Two straps hold a 1.4 kg battery on top of a drone; this is one of them. Crews change batteries between flights, by hand and in gloves.

The battery is 70 mm wide and 78.5 mm high, with edges rounded to 3.5 mm at the top and 2 mm below. It stands on a 3 mm pad over an aluminium plate 2 mm thick. The strap passes under that plate in two notches 22 mm wide and 62 mm apart from floor to floor, with lower edges rounded to 1 mm. Beside the notches the plate is 66 mm wide.

A wire ring lies on top of the battery. It is 24 mm wide inside, and its two 2 mm bars are centred 19.5 and 28.5 mm from the battery's middle. One strap end stays on the far bar. The other runs through the ring and folds back, and carries a sewn-on hook tape. This grips about 100 mm of loop tape, which is sewn to the strap's outer face across the battery's top and down its side.

A 10 g landing puts about 70 N on each strap. 1,200 a year.

Webbing 20 mm wide and 1 mm thick fits the 22 mm notch and the 24 mm ring. It bends round the 1 mm plate edge and the 2 mm bars without a hard crease. The 70 N is shared by the two sides, about 35 N in each, or 1.8 MPa.

The strap starts at the ring's far bar, goes over the battery's edge and down its side, turns in under the plate, comes up the other side and crosses the top. It then passes round the near bar and doubles back, so a pull on the free end draws the whole loop tight.

At the fixed end a 30 mm straight lap, lying down the battery's side, gives room for a box stitch. The free end has 22 mm for sewing on the hook tape. Along its middle the strap is about 366 mm long.

It is cut to length from woven tape and laid round a form of the battery.

The model, in CadQuery:

```python
"""Strap. Drawn lying on its side: the origin is at the lower tip of the fixed lap, on its outer face; +x runs up the battery's side, and +z across the battery toward its other side."""

import math
import cadquery as cq

TOP_T = 2
CELL_D = 21.25
CELL_L = 70.6
CELL_PITCH = 22.5
ROWS = 3
HOLDER_WALL = 1.1
HOLDER_FLOOR = 1.1
CELL_PLAY = 0.2
RIB_H = 1.2
INSULATOR_T = 0.5
CUSHION_T = 1.5
WRAP_T = 0.4
WRAP_EDGE = 3.5
WRAP_FOOT = 2
HOLDER_D = CELL_D + CELL_PLAY + 2 * HOLDER_WALL
PACK_W = (ROWS - 1) * CELL_PITCH + HOLDER_D + 2 * WRAP_T + 0.4
RIB_Z = CELL_L / 2 + HOLDER_FLOOR + RIB_H
PACK_BELOW, PACK_ABOVE = RIB_Z + INSULATOR_T + WRAP_T, RIB_Z + INSULATOR_T + CUSHION_T + WRAP_T
PACK_H = PACK_BELOW + PACK_ABOVE
SEAT_Y = 31
SEAT_ROUND = 1
PAD_SIZE = (30, 2 * SEAT_Y, 3)
STRAP_W = 20
STRAP_T = 1
STRAP_LAP, HOOK_LAP = 30, 22  # box-stitched laps of the two ends
RING_Y = 24
RING_SPAN = 9
RING_WIRE = 2


def band(run, thickness):
    """The edge view of webbing that starts at the origin along +x, lying on y = 0. run: (straight, then a bend's angle, its inside radius); a positive angle bends up."""
    at, way, sides = cq.Vector(0, 0), 0, ([], [])
    step = lambda length, angle: cq.Vector(length * math.cos(math.radians(angle)), length * math.sin(math.radians(angle)))
    for straight, angle, radius in run:
        for side, lift in zip(sides, (0, thickness)):
            start = at + step(lift, way + 90)
            side.append([start, start + step(straight, way)])
        at = at + step(straight, way)
        if angle:
            reach = radius + thickness if angle > 0 else -radius
            centre = at + step(reach, way + 90)
            for side, lift in zip(sides, (0, thickness)):
                side.append([centre + step(lift - reach, way + 90 + angle * k / 2) for k in range(3)])
            at, way = sides[0][-1][-1], way + angle

    # out along one face, across the end, and back along the other face
    back = [points[::-1] for points in reversed(sides[1])]
    edge = cq.Workplane("XZ").moveTo(0, 0)
    for points in sides[0] + [[sides[0][-1][-1], sides[1][-1][-1]]] + back:
        ends = [(p.x, p.y) for p in points[1:]]
        edge = edge.lineTo(*ends[0]) if len(ends) == 1 else edge.threePointArc(*ends)
    return edge.close()


TOP_FLAT, RING_BARS = PACK_W / 2 - WRAP_EDGE, (RING_Y - RING_SPAN / 2, RING_Y + RING_SPAN / 2)
SEAM_GAP = 0.1
TAIL_BEND = WRAP_EDGE + STRAP_T + SEAM_GAP


def strap_run():
    """From the lap that is sewn round the ring's far bar, down the pack, under the top plate, up again, then through the ring and back."""
    inward, down, step = PACK_W / 2 - WRAP_FOOT - SEAT_Y + SEAT_ROUND, WRAP_FOOT + PAD_SIZE[2] + TOP_T - SEAT_ROUND, WRAP_FOOT - SEAT_ROUND
    slant = math.sqrt(inward ** 2 + down ** 2 - step ** 2)
    lean, side, (near, far) = math.degrees(math.atan2(inward, down) + math.atan2(step, slant)), PACK_H - WRAP_EDGE - WRAP_FOOT, RING_BARS
    return [(STRAP_LAP, 90, TAIL_BEND), (TOP_FLAT - far, 180, RING_WIRE / 2), (TOP_FLAT - far, -90, WRAP_EDGE), (side, -lean, WRAP_FOOT), (slant, lean - 90, SEAT_ROUND),
            (2 * (SEAT_Y - SEAT_ROUND), lean - 90, SEAT_ROUND), (slant, -lean, WRAP_FOOT), (side, -90, WRAP_EDGE), (TOP_FLAT + near, 180, RING_WIRE / 2), (RING_WIRE + HOOK_LAP, 0, 0)]


run = strap_run()
thickness = STRAP_T

web = band(run, thickness).extrude(STRAP_W / 2, both=True)

result = web
```
